The curved door of a cooking drum needs an end member, two per door and 60,000 a year. It covers the cut end of the mesh and holds the door's curve.

Datum: the drum's axis and the plane of the door's end.
- Mesh: 0.4 mm thick, mean radius 69.4 mm, ending 0.8 mm inside the end plane.
- Side members: straight, flat and 5 mm wide, with outer faces 69.9 mm from the axis and middles 53° either side of the door's middle. Their ends are mitred, from the outer edge at the end plane to the inner edge 5 mm in.
- The drum's fixed rim starts 2 mm beyond the end plane.

Food loads the door with 10 N once a turn, in air at 220 °C. The edge is handled during washing.

Since the mesh can't hold its own curve, a U section round its end does both jobs. It is 0.4 mm 304 edging, curved on a ring roller, mitred, then pinched shut on the mesh and welded to the side members.

The gap in the U is 0.4 mm, the mesh thickness, between an outer radius of 70 mm and an inner one of 68.8 mm. The fold lies at the end plane, so the 2 mm to the rim stays free. The section is 5 mm wide to match the side members, and the mesh reaches 4.2 mm into it.

Each end must meet a flat member that runs off at an angle. One plane, tilted across the bow, passes through the outer and inner corners of both side members and so cuts both ends alike. The bow spans about 110° at its fold and 102° at its open side.

The model, in FreeCAD:

```python
"""Door bow. The door's curved end about z, its middle on +y and its fold at z = 0."""

from math import cos, radians, sin
import FreeCAD as App
import Part
from FreeCAD import Vector

DRUM_R = 70
SKIN = 0.4  # stock of mesh, end plates, rims and door bows
STRIP_T = 0.3  # stock of edge strips and door rails
MESH_R = DRUM_R - 1.5 * SKIN  # middle of the sheet
DOOR_HALF = 55.5
STRIP_W = 5
STRIP_R = MESH_R + SKIN / 2 + STRIP_T  # outer face
STRIP_OFF = 2.5  # degrees from the door's seam to the middle of the strip on either side
STRIP_ANGLE = radians(STRIP_OFF - DOOR_HALF)
BOW_TIP, BOW_HEEL = (side * STRIP_W / 2 * sin(STRIP_ANGLE) + STRIP_R * cos(STRIP_ANGLE) for side in (1, -1))
BOW_LEG = STRIP_W - 1.5 * SKIN

# Folded section, revolved into a full ring
outer_foot, outer_top, inner_top, inner_foot = (
    Vector(x, 0, z)
    for x, z in [
        (DRUM_R, -STRIP_W),
        (DRUM_R, BOW_LEG - STRIP_W),
        (DRUM_R - 3 * SKIN, BOW_LEG - STRIP_W),
        (DRUM_R - 3 * SKIN, -STRIP_W),
    ]
)
skin = Vector(SKIN, 0, 0)
section = Part.Wire([
    Part.LineSegment(outer_foot, outer_top).toShape(),
    Part.Arc(outer_top, Vector(MESH_R, 0, 0), inner_top).toShape(),
    Part.LineSegment(inner_top, inner_foot).toShape(),
    Part.LineSegment(inner_foot, inner_foot + skin).toShape(),
    Part.LineSegment(inner_foot + skin, inner_top + skin).toShape(),
    Part.Arc(inner_top + skin, Vector(MESH_R, 0, -SKIN), outer_top - skin).toShape(),
    Part.LineSegment(outer_top - skin, outer_foot - skin).toShape(),
    Part.LineSegment(outer_foot - skin, outer_foot).toShape(),
])
ring = Part.Face(section).revolve(Vector(0, 0, 0), Vector(0, 0, 1), 360)

# The sloping side cuts both ends of a bow
corners = [
    Vector(-DRUM_R, y, z)
    for y, z in [
        (2 * BOW_TIP - BOW_HEEL, STRIP_W),
        (2 * BOW_HEEL - BOW_TIP, -2 * STRIP_W),
        (2 * DRUM_R, -2 * STRIP_W),
        (2 * DRUM_R, STRIP_W),
    ]
]
mitre = Part.Face(Part.makePolygon(corners + corners[:1])).extrude(Vector(2 * DRUM_R, 0, 0))

result = ring.common(mitre)
Part.show(result)
```
